At the lowest point of a filter bowl, settled sludge leaves through a G1/2 opening. This part provides that opening and carries the plug.

The bowl's end is 2.5 mm mild steel sheet with a 28 hole in the middle of a flat 40 across. Call the outside of that flat z = 0. The joint must be permanent and tight, and nothing may stand up inside the bowl to hold sludge back. From below comes a G1/2 plug with a 14 long parallel thread, sealed by a copper washer 21 × 26 × 1.5.

Pressure is 16 bar, 24 at proof, which pushes the plug with up to 1.3 kN. The plug is undone regularly with a spanner. Make 1,500 a year.

Mild steel S235 welds readily to the sheet, and the part is a plain turning.

A 27.4 spigot drops into the 28 hole and centres the boss. It is 2.5 long, the same as the sheet, so it ends flush inside and sludge can run out. The 34 shoulder stays within the 40 flat and leaves 3 mm all round for the weld.

The boss stands 15 high and is threaded G1/2 right through. With its washer in place, the plug enters 12.5, so its whole engaged thread is in the boss. The wall outside the thread is 6.5, and the lower face is wide enough to carry the 26 washer fully. A 0.5 chamfer breaks its outer edge.

CAD program (CadQuery, mm):

```python
"""Drain boss."""

import cadquery as cq

BREAK = 0.5  # edge break on turned pieces
BOWL_T = 2.5
DRAIN_THREAD = 20.955
DRAIN_D = 34
DRAIN_HEIGHT = 15
DRAIN_SPIGOT = 27.4

result = (
    cq.Workplane("XY", origin=(0, 0, -DRAIN_HEIGHT))
    .circle(DRAIN_D / 2)
    .extrude(DRAIN_HEIGHT)
    .faces("<Z")
    .edges()
    .chamfer(BREAK)
    .faces(">Z")
    .workplane()
    .circle(DRAIN_SPIGOT / 2)
    .extrude(BOWL_T)
    .faces(">Z")
    .workplane()
    .hole(DRAIN_THREAD)
)
```
